A hospital cart of 280 kg is pushed by a hand hole in the rear overhang of its plastic deck. The deck is 4 mm ABS and can't take that load, so a part beneath it must carry the load to the frame. Distances are rearward from the cart's arm axis.

- Two steel rails, 40 mm wide and centred 80 mm to each side, end at 505 mm. M5 screws come up through them at 400 and 480 mm.
- The deck's underside lies 12 mm above the rails and should be supported. From 150 to 370 mm, battens on the rails already do this.
- The hand hole is 340 x 96 mm with 36 mm corners, centred at 612 mm. A plastic liner glued into the deck goes down through it, 0.3 mm smaller all round, and keeps hands off the edges of the part beneath.
- The deck ends at 700 mm. Its half width narrows from 238 mm at 470 mm to 205 mm at the end, and its edge is rounded inside.
- Loads at the rear bar: 250 N push or pull, 400 N downward.
- 100 pieces a year.

The load has to go round the hole and then forward into two rails, so a flat plate with the hole cut through it does the whole job. It is cut from 12 mm 6061, which exactly fills the space between rails and deck and needs no bending. Four tapped M5 holes take the rail screws.

The outline stays 13 mm inside the deck's edge, clear of the rounded corner. That leaves a bar 27 mm wide behind the hole. Pushed with 250 N in the middle, it bends as a beam held at both ends: 250 x 340 / 8 / 1,458 = 7 MPa.

Pressing down with 400 N is the harder case. Near the front of the hole the two side strips together are about 72 mm wide, and the force acts about 73 mm behind them: 400 x 73 / 1,730 = 17 MPa. The rear bar itself bends more, with 400 x 340 / 8 / 648 = 26 MPa. At the rails' ends the force acts 168 mm behind. Even if only the 80 mm over the rails carried it, that would be 400 x 168 / 1,920 = 35 MPa. All three are low for 6061. Toward the rails the plate tapers to 200 mm at its front edge, because only the strip over the rails still carries load.

The model, in FreeCAD:

```python
"""Grip plate. Lies under the deck all round the hand hole, and leads the handle's loads into the rails"""

import FreeCAD as App
import Part
from FreeCAD import Vector

DECK_HALF, DECK_FRONT, DECK_KNEE, DECK_REAR, DECK_REAR_HALF, DECK_CORNER = 238, -166, 470, 700, 205, 58
DECK_EDGE = 9
GRIP_Y, GRIP_SIZE, GRIP_CORNER = 612, (340, 96), 36
POST = 120
RAIL = (40, 40, 3)
BATTEN = 12
GRIP_PLATE_START = 380
GRIP_SCREWS = (400, 480)


def polygon(corners):
    points = [Vector(x, y, 0) for x, y in corners]
    return Part.Face(Part.makePolygon(points + points[:1]))


def round_corners(body, radius):
    """Fillets the upright edges of a body."""
    return body.makeFillet(radius, [e for e in body.Edges if e.BoundBox.ZLength > BATTEN / 2])


def deck_body(inset=0):
    corners = ((DECK_HALF, DECK_FRONT), (DECK_HALF, DECK_KNEE), (DECK_REAR_HALF, DECK_REAR))
    outline = polygon([*corners, *[(-x, y) for x, y in corners[::-1]]])
    if inset:
        outline = outline.makeOffset2D(-inset)
    return round_corners(outline.extrude(Vector(0, 0, BATTEN)), DECK_CORNER - inset)


def grip_body():
    length, width = GRIP_SIZE
    body = Part.makeBox(length, width, BATTEN, Vector(-length / 2, GRIP_Y - width / 2, 0))
    return round_corners(body, GRIP_CORNER)


half = POST / 2 + RAIL[0]
plate = polygon([
    (-half, GRIP_PLATE_START),
    (half, GRIP_PLATE_START),
    (half + DECK_HALF, DECK_REAR),
    (-half - DECK_HALF, DECK_REAR),
]).extrude(Vector(0, 0, BATTEN))
plate = plate.common(deck_body(DECK_EDGE + 4))
plate = plate.cut(grip_body())
for side in (-1, 1):
    for y in GRIP_SCREWS:
        plate = plate.cut(Part.makeCylinder(5 / 2, BATTEN, Vector(side * (POST + RAIL[0]) / 2, y, 0)))

result = plate.removeSplitter()
Part.show(result)
```
